In an air-driven vacuum valve, a stem slides through a bellows with air inside and vacuum outside. The wanted piece ends the bellows and the tube round it, and holds the stem's guide. Depth counts from the bellows' end face, positive toward the air side.

- Bellows: 35 mm outside, 19 mm bore. It shortens from 38.5 to 14.5 mm, and the stem's disc closes its far end. Air pressure bows it sideways, so it needs guiding.
- Tube: 40 mm outside, 38 mm bore, ending at +2.
- Guide bushing: pressed in, 15 mm outside and 18.5 mm long, from +5 to −13.5, with a 19 mm collar on the air side.
- The actuator housing's 42 mm bore is centred here.
- The stem is pushed sideways with 190 N, 40.6 mm ahead of the bushing's front end.
- Joints tight to 1e-11 mbar; 200 °C bake.

Everything here is round about one axis and two joints are vacuum welds, so it is turned from 304L in one piece.

The side load lands on the bushing's front end with 190 · (40.6 + 18.5) / 18.5 = 607 N. A sleeve of 18 mm therefore backs the bushing over its whole length. At its root the bending is 607 · 13.5 / 296 = 28 MPa, which is low for this steel. The sleeve's end stays 1 mm short of the stem's disc when the bellows is shortest.

The same sleeve guides the bellows with 0.5 mm of gap all round. Its nose tapers to 16.8 mm, so moving folds run onto it without catching.

Outside, a 35 mm step matches the bellows' edge, and a 37.8 mm plug enters the tube by 1 mm. The rim of 41.92 mm centres the housing, with a chamfer to lead it on.

CAD program (FreeCAD, mm):

```python
"""Top wall. A sleeve that backs the bushing over its whole length, steps for the bellows and the tube, and a rim that centres the housing.
The air inside bows the bellows against the sleeve, so its folds run onto a tapered nose."""

import FreeCAD as App
import Part
from FreeCAD import Vector

EDGE = 0.4
STAND_D = 42
PLAY = 0.04
TUBE_D, TUBE_WALL = 40, 1
BELLOWS_D = 35
TOP_STEP = 1
TOP_T = 5
BUSH_D = 15
BUSH_L = 18.5
SLEEVE_D = 18
SLEEVE_NOSE_D, SLEEVE_NOSE_L = 16.8, 1.5
SIDE_PLAY = 0.1


def turned(*corners):
    """A solid of revolution about z, from (diameter, z) corners."""
    points = [Vector(d / 2, 0, z) for d, z in corners]
    profile = Part.Face(Part.makePolygon(points + points[:1]))
    return profile.revolve(Vector(0, 0, 0), Vector(0, 0, 1), 360)


TOP_PLUG, TOP_RIM = TUBE_D - 2 * TUBE_WALL - 2 * SIDE_PLAY, STAND_D - 2 * PLAY
TOP_STEPS = [(SLEEVE_NOSE_D, TOP_T - BUSH_L), (SLEEVE_D, TOP_T - BUSH_L + SLEEVE_NOSE_L), (SLEEVE_D, 0), (BELLOWS_D, 0), (BELLOWS_D, TOP_STEP),
             (TOP_PLUG, TOP_STEP), (TOP_PLUG, 2 * TOP_STEP), (TOP_RIM, 2 * TOP_STEP)]

result = turned((BUSH_D, TOP_T - BUSH_L), *TOP_STEPS, (TOP_RIM, TOP_T - EDGE), (TOP_RIM - 2 * EDGE, TOP_T), (BUSH_D, TOP_T))
Part.show(result)
```
